The top face of a survey drone's right outer wing. Datum: the leading edge at the inner end, x aft, y outboard.

The wing is 715 mm long. Its section is cambered, 13% thick, with a chord of 250 at the inner end and 148 at the tip, where the leading edge lies 75 further aft. A lower skin meets it at leading and trailing edges. Ribs stand at y 0, 140, 202, 275, 490 and 605, round carbon spars.

The aileron takes the rear from y 212 outward. It turns ±20° about x 188, and its round nose has a radius of 7.8 mm at the inner end and 5.2 at the tip. At y 410 its drive link and a horn 6 wide come up through this face; they need free way for 32 mm ahead of the horn's pin, at x 187.

At 4 g the wing carries about 1 kPa. It stands in the sun all day. 150 a year.

A smooth outside matters most here, so the skin is ASA sheet formed into a hollow tool, with its outer face against the tool. The upper half of a wing section opens toward the seam and lifts straight out. Routing trims it and makes the openings, and white paint keeps it cooler.

The wall is 1.05 mm, which makes the skin about 136 g. The ribs and spars carry the bending.

Ahead of the aileron the skin ends 4.5 mm before the hinge line, so it laps over the round nose and leaves no straight gap through the wing. A notch 8 mm wide runs 29 mm forward from that edge, with 1 mm a side for the horn.

The weak spot is heat. 30 K of sun makes the skin want to grow 2 mm over its length, and the carbon spars don't follow. Held fully, that is a squeeze of 2 / 715 = 0.28%, and 1.05 mm on a curve of about 300 mm radius buckles at 0.6 × 1.05 / 300 = 0.21% at best: glued up at 20 °C, the skin ripples between the ribs and isn't smooth. So the wing is bonded with its skins at 50 °C; they then lie taut when cool, and the sun only slackens them. They keep their warm length, though: routed to the wing's own 715 mm, this skin would be 2 mm too long between the inner wing and the tip, and its notch, 410 mm from the inner end, would sit 410 × 0.28% = 1.1 mm too far out and rub on the horn. So this skin is routed 0.28% short along y, openings too: it is 713 mm long at 20 °C and fits at 50 °C. The model shows it at 20 °C. The lower skin's designer is asked to route that one 0.28% short as well. The first wing stands a day in the sun before more are bonded.

The model, in FreeCAD:

```python
"""Right outer upper skin, drawn from the whole wing's datum: the leading edge at the skin's inner end lies at x -77.9, y 425.1, z 0."""

import math
import FreeCAD as App
import Part
from FreeCAD import Vector

SEAM = 0.09  # half of the bond line between two half shells
CORNER = 1.6  # inside corners of routed openings
WING_PANEL = ((80, -114, 186), (1140, -3, 145))  # root and tip: y, leading edge, trailing edge
THICKNESS, CAMBER, EDGE, WALL = 0.13, 0.035, 0.8, 1.05
WING_SPLIT, WING_END = 425, WING_PANEL[1][0]
JOINT = 0.1  # half of the gap at a field joint
WARM_GROWTH = 0.0028  # of the skin from 20 to 50 °C, at which it is bonded: it is routed this much short along y
AILERON_INNER, AILERON_OUTER = (110.5, 637), (110.5, WING_END)  # ends of the hinge, which runs along y in plan
OVERHANG = 4.5
AILERON_BAY = (57, 821.5)
HORN, HORN_LEAN, SLOT = 11.5, 12, 32
LINK_Y = 14
HORN_WIDTH = 6


def opening(x0, y0, x1, y1, radius, reach=150):
    """A cutter with rounded corners, drawn out both ways along z."""
    box = Part.makeBox(x1 - x0, y1 - y0, 2 * reach, Vector(x0, y0, -reach))
    return box.makeFillet(radius, [e for e in box.Edges if e.BoundBox.ZLength > reach])


def naca(u):
    """Half thickness over thickness, and camber over its greatest value, at the share u of the chord."""
    half = 5 * (0.2969 * u**0.5 - 0.126 * u - 0.3516 * u**2 + 0.2843 * u**3 - 0.1036 * u**4)
    camber = (0.8 * u - u * u) / 0.16 if u < 0.4 else (0.2 + 0.8 * u - u * u) / 0.36
    return half, camber


def edges_at(panel, y):
    """Leading and trailing edge at y."""
    root, tip = panel
    share = (y - root[0]) / (tip[0] - root[0])
    return [a + (b - a) * share for a, b in zip(root[1:], tip[1:])]


def foil_point(lead, trail, t, side, depth=0):
    """(x, z) on the upper (side 1) or lower (side -1) face of a section; t runs from its nose to its tail."""

    def at(t):
        half, camber = naca(t * t)
        chord = trail - lead
        return Vector(lead + chord * t * t, chord * (CAMBER * camber + side * THICKNESS * half) + side * (EDGE * t * t + SEAM), 0)

    way = (at(min(t + 1e-4, 1)) - at(max(t - 1e-4, 0))).normalize() if t else Vector(0, side, 0)
    point = at(t) + Vector(way.y, -way.x, 0) * (side * depth)
    return point.x, point.y


def skin_height(panel, x, y, side):
    lead, trail = edges_at(panel, y)
    return foil_point(lead, trail, math.sqrt((x - lead) / (trail - lead)), side)[1]


def half_panel(panel, y0, y1, depth=0, past=0):
    sections = []
    for y in (y0, y1):
        lead, trail = edges_at(panel, y)
        points = [Vector(x, y, z) for x, z in (foil_point(lead, trail, k / 16, 1, depth) for k in range(17))]
        curve = Part.BSplineCurve()
        curve.interpolate(Points=points, Parameters=[float(k) for k in range(17)])
        a, b, z = points[0], points[-1], SEAM - past
        corners = [b, Vector(b.x + 0.06 * past, y, z)]
        if past:
            corners.append(Vector(a.x - 0.06 * past, y, z))
        corners.append(a)
        sections.append(Part.Wire([curve.toShape()] + Part.makePolygon(corners).Edges))
    return Part.makeLoft(sections, True, True)


def hinge_point(x, y):
    return Vector(x, y, sum(skin_height(WING_PANEL, x, y, side) for side in (1, -1)) / 2)


def hinge():
    """At the hinge's inner end: y along it, x toward the trailing edge."""
    start = hinge_point(*AILERON_INNER)
    along = (hinge_point(*AILERON_OUTER) - start).normalize()
    up = (Vector(edges_at(WING_PANEL, start.y)[1], start.y, 0) - start).cross(along).normalize()
    return App.Placement(start, App.Rotation(along.cross(up), along, up, "ZXY"))


def horn_pin():
    """The link runs square to the hinge, LINK_Y outward of the middle of the servo's bay."""
    x, y = AILERON_BAY
    place = hinge()
    run = place.inverse().multVec(Vector(x, y, skin_height(WING_PANEL, x, y, -1))).y + LINK_Y
    lean = math.radians(HORN_LEAN)
    return place.multVec(Vector(-HORN * math.sin(lean), run, HORN * math.cos(lean)))


def surface_opening():
    """The fixed skin ends along the hinge."""
    x, y = AILERON_INNER
    return opening(x - OVERHANG, y, 220, AILERON_OUTER[1] + 20, CORNER)


def link_opening(pin):
    width = HORN_WIDTH + 2
    return opening(pin.x - SLOT, pin.y - width / 2, pin.x + 8, pin.y + width / 2, 3)


def cold(y):
    """Where y of the finished outer wing lies on its skin at 20 °C."""
    return y - WARM_GROWTH * (y - WING_SPLIT - JOINT)


def routed(shape, y):
    """An opening for what stands at y of the finished wing, moved to where it is routed at 20 °C."""
    return shape.translated(Vector(0, cold(y) - y, 0))


COLD_PANEL = tuple((cold(end[0]), *end[1:]) for end in WING_PANEL)

y0, y1 = cold(WING_SPLIT + JOINT), cold(WING_END - JOINT)
pin = horn_pin()

sheet = half_panel(COLD_PANEL, y0, y1)
sheet = sheet.cut(half_panel(COLD_PANEL, y0 - 1, y1 + 1, WALL, 1))
sheet = sheet.cut(routed(link_opening(pin), pin.y))
sheet = sheet.cut(routed(surface_opening(), AILERON_INNER[1]))

result = sheet.removeSplitter()
Part.show(result)
```
